Each arm of a camera drone ends in two lift motors, one above and one below, and this part joins one motor to the arm's flat face. Measured from the motor axis, with x outward along the arm, the face is 33 mm wide, ends at x = 31 and has an opening 35 mm long and 25.4 mm wide round the axis; M3 threaded posts stand under it at (-23, 0) and (22, ±8.5), while the motor has a 32 mm foot, M3 threads at (±12.5, 0) and (0, ±9.5), four 7 mm vents on an 11.5 mm radius at 45 degrees, and a shaft that stands 2.5 mm out of the foot with a 7 mm clip. It must stand a pull of 38 N along the motor's axis, the full thrust of both motors put on one for safety, outdoors in dry air, its wires and cooling air pass through the vents, and 360 are needed a year.

The part has to bridge an opening and pass a pull to three posts, so a flat plate does it. I cut it by laser from 1.5 mm 6061-T6, then deburr and anodise it.

The worst case is a pull away from the arm, when only the three post screws hold. The span is 45 mm, and 38 N gives 38 x 23 x 22 / 45 = 427 N mm. Across the axis the 38 mm width loses a 9 mm hole and two of 3.4 mm, which leaves 22.2 mm. The stress is 427 / (22.2 x 1.5² / 6) = 51 MPa, well within the alloy.

The 9 mm centre hole clears the turning shaft clip by 1 mm all round. Four 7 mm holes continue the motor's vents. The narrowest web between holes is 3 mm. The outline tapers toward both ends, where just the post screws need metal, and keeps 3.3 mm beyond their holes.

The part in FreeCAD (millimetres):

```python
"""Motor plate. Lies on the arm's cap; three screws clamp both to the pillars."""

import FreeCAD as App
import Part
from FreeCAD import Vector
from math import cos, radians, sin


def polar(radius, angle):
    return radius * cos(radians(angle)), radius * sin(radians(angle))


MOTOR_PLATE_T = 1.5
M3_CLEAR = 3.4
MOTOR_R = 465
CAP_END = 496
SIDE_Y = 13.5
TIP_PILLARS = ((-23, 0), (22, 8.5), (22, -8.5))  # about the motor's axis
MOTOR_PLATE_W = 38
MOTOR_PLATE_INNER = -28
MOTOR_HOLES = ((12.5, 0), (-12.5, 0), (0, 9.5), (0, -9.5))  # M3 on 25 and 19 centres
VENT_D, VENT_R = 7, 11.5
SHAFT_WAY_D = 9


def bolt_circle(radius, count=4, start=45):
    return [polar(radius, start + 360 * k / count) for k in range(count)]


edge = ((MOTOR_PLATE_INNER, 6), (-12, MOTOR_PLATE_W / 2), (12, MOTOR_PLATE_W / 2), (CAP_END - MOTOR_R - 4, SIDE_Y))
points = [Vector(x, -y, 0) for x, y in edge] + [Vector(x, y, 0) for x, y in edge[::-1]]
outline = Part.Face(Part.makePolygon(points + points[:1]))
plate = outline.extrude(Vector(0, 0, MOTOR_PLATE_T))
corners = [e for e in plate.Edges if abs(e.CenterOfMass.z - MOTOR_PLATE_T / 2) < 1e-6]
plate = plate.makeFillet(3, corners)

holes = [Part.makeCylinder(M3_CLEAR / 2, MOTOR_PLATE_T + 2, Vector(x, y, -1)) for x, y in MOTOR_HOLES + TIP_PILLARS]
holes += [Part.makeCylinder(VENT_D / 2, MOTOR_PLATE_T + 2, Vector(x, y, -1)) for x, y in bolt_circle(VENT_R)]
holes.append(Part.makeCylinder(SHAFT_WAY_D / 2, MOTOR_PLATE_T + 2, Vector(0, 0, -1)))

result = plate.cut(holes)
Part.show(result)
```
